Each wheel of an indoor robot is driven by a gearmotor that must hang from the deck, square and stiff. Datum: the axle, with distances inboard from the wheel's mid-plane, in mm.

- Deck underside: 83 above the axle. M5 screws come down at 49 and 77 inboard, 30 before and behind the axle; 4 mm dowels at 64 inboard, same spacing. The outer screws end here, and no one can hold a nut. The inner ones go on into a tray below.
- Leads and their 13.4 mm grommet lip pass at 51 inboard, over the axle.
- Gearmotor face: 25.5 inboard. Case 70 wide, 24 below to 54 above the axle; boss 18 diameter, 3 high; M3 threads at ±29, 18 below and 48 above.
- Tyre: 152 diameter, its side 17.5 inboard.
- Loads at the floor: 100 N up and 45 N sideways. Peak torque 4.5 N m.
- Dry indoor use, in plain view.
- Quantity: 400 a year.

Side load decides the thickness. At the top bend, 45 N acts on a 156 mm lever and 100 N on about 27 mm, together 9.7 N m. A bend 70 mm wide in 3 mm sheet has a section modulus of 105 mm³, so it sees 92 MPa, about half the yield of 5052-H32. That alloy also folds without cracking at a 3 mm radius.

The part is laser-cut and folded three times: a top flange and two side cheeks. The cheeks stiffen the web and end 2 mm short of the top bend line, which leaves little web unsupported.

The web's outer face is 5 mm from the tyre, so the motor screws are countersunk. One dowel gets a round hole and the other a slot, which squares the drive without fighting the hole spacing. The outer screw holes are 6.4 mm, for self-clinching nuts. A 16 mm hole clears the grommet. Black powder coat covers the visible faces.

The part in build123d (millimetres):

```python
"""Motor bracket. Web on z = 0, with the top flange and two stiffening cheeks folded toward -z.

The origin is on the axle at the web's inner face, 25.5 inboard of the wheel's mid-plane; y is up and z points out to the wheel.
DRIVE_SCREW_X, PIN_X, LEAD_X and WEB_X count from the robot's middle, 134 inboard of that mid-plane; DECK_TOP, UNDER and AXLE_Z count from the floor.
"""

import math
from build123d import *

DECK_T = 6
DECK_TOP = 165
UNDER = DECK_TOP - DECK_T
DRIVE_SCREW_X, DRIVE_SCREW_PITCH = (57, 85), 60
PIN_D = 4
PIN_X = 70
PIN_PLAY = 0.2
PIN_SLOT = 6
LEAD_X = 83
CLEAR = {2: 2.2, 2.5: 2.7, 3: 3.4, 4: 4.5, 5: 5.5}  # clearance holes
CLINCH = {4: (5.4, 7.9), 5: (6.4, 8.7)}  # hole and body of self-clinching nuts
CSK_D = 6.8
TYRE_R = 76
AXLE_Z = TYRE_R
WEB_X, BRACKET_T, BRACKET_R = 108.5, 3, 3
WEB_BELOW, CHEEK_L, CHEEK_TOP = 28, 17.5, 75
FLANGE_L, FLANGE_W, FLANGE_LEAD_HOLE = 56.5, 75, 16
WEB_TOP = UNDER - AXLE_Z - BRACKET_T - BRACKET_R
CHEEK_W, CHEEK_MID = WEB_BELOW + CHEEK_TOP, (CHEEK_TOP - WEB_BELOW) / 2
CASE_W = 70
CASE_BELOW = 24
CASE_ABOVE = 54
CASE_CORNER = 6
BOSS_D = 18
CASE_SCREWS = [(s * (CASE_W / 2 - CASE_CORNER), y) for s in (1, -1) for y in (CASE_CORNER - CASE_BELOW, CASE_ABOVE - CASE_CORNER)]
FROM_Y = (Align.CENTER, Align.MIN)


def fold(flat, at, width, t, r, angle):
    """A bend that starts at y = at on the plane flat: its section, its axis, and the plane of the flange after it."""
    with BuildSketch(Plane(flat.from_local_coords((0, at, t / 2)), flat.x_dir, flat.y_dir)) as section:
        Rectangle(width, t)
    z = t + r if angle > 0 else -r
    axis = Axis(flat.from_local_coords((0, at, z)), flat.x_dir * math.copysign(1, angle))
    return section.sketch, axis, Plane(flat.location * Pos(0, at, z) * Rot(angle, 0, 0) * Pos(0, 0, -z))


def web_outline():
    with BuildSketch() as web:
        with Locations((0, -WEB_BELOW)):
            Rectangle(CASE_W, WEB_BELOW + WEB_TOP, align=FROM_Y)
        Circle(BOSS_D / 2 + 0.15, mode=Mode.SUBTRACT)
    return web.sketch


def flange_outline():
    with BuildSketch() as flange:
        Polygon((CASE_W / 2, 0), (FLANGE_W / 2, 5), (FLANGE_W / 2, FLANGE_L), (-FLANGE_W / 2, FLANGE_L), (-FLANGE_W / 2, 5), (-CASE_W / 2, 0), align=None)
        fillet(flange.vertices().group_by(Axis.Y)[-1], 4)
        edge = WEB_X - BRACKET_R
        for x, d in zip(DRIVE_SCREW_X, (CLEAR[5], CLINCH[5][0])):
            with Locations((0, edge - x)), GridLocations(DRIVE_SCREW_PITCH, 0, 2, 1):
                Circle(d / 2, mode=Mode.SUBTRACT)
        with Locations((DRIVE_SCREW_PITCH / 2, edge - PIN_X)):
            Circle((PIN_D + PIN_PLAY) / 2, mode=Mode.SUBTRACT)
        with Locations((-DRIVE_SCREW_PITCH / 2, edge - PIN_X)):
            SlotOverall(PIN_SLOT, PIN_D + PIN_PLAY, mode=Mode.SUBTRACT)
        with Locations((0, edge - LEAD_X)):
            Circle(FLANGE_LEAD_HOLE / 2, mode=Mode.SUBTRACT)
    return flange.sketch


def tab_outline(width, length, corner=2):
    """A plain flange, from y = 0 outward."""
    with BuildSketch() as tab:
        Rectangle(width, length, align=FROM_Y)
        fillet(tab.vertices().group_by(Axis.Y)[-1], corner)
    return tab.sketch


def cheek_outline():
    return tab_outline(CHEEK_W, CHEEK_L, 1.5)


with BuildPart() as bracket:
    extrude(web_outline(), BRACKET_T)
    section, axis, plane = fold(Plane.XY, WEB_TOP, CASE_W, BRACKET_T, BRACKET_R, -90)
    revolve(section, axis, 90)
    extrude(plane * flange_outline(), BRACKET_T, dir=plane.z_dir)
    for turn in (90, -90):
        section, axis, plane = fold(Plane(Location((0, CHEEK_MID), turn)), CASE_W / 2, CHEEK_W, BRACKET_T, BRACKET_R, -90)
        revolve(section, axis, 90)
        extrude(plane * cheek_outline(), BRACKET_T, dir=plane.z_dir)
    with Locations(*[(x, y, BRACKET_T) for x, y in CASE_SCREWS]):
        CounterSinkHole(CLEAR[3] / 2, CSK_D / 2, BRACKET_T, counter_sink_angle=90)

result = bracket.part
```
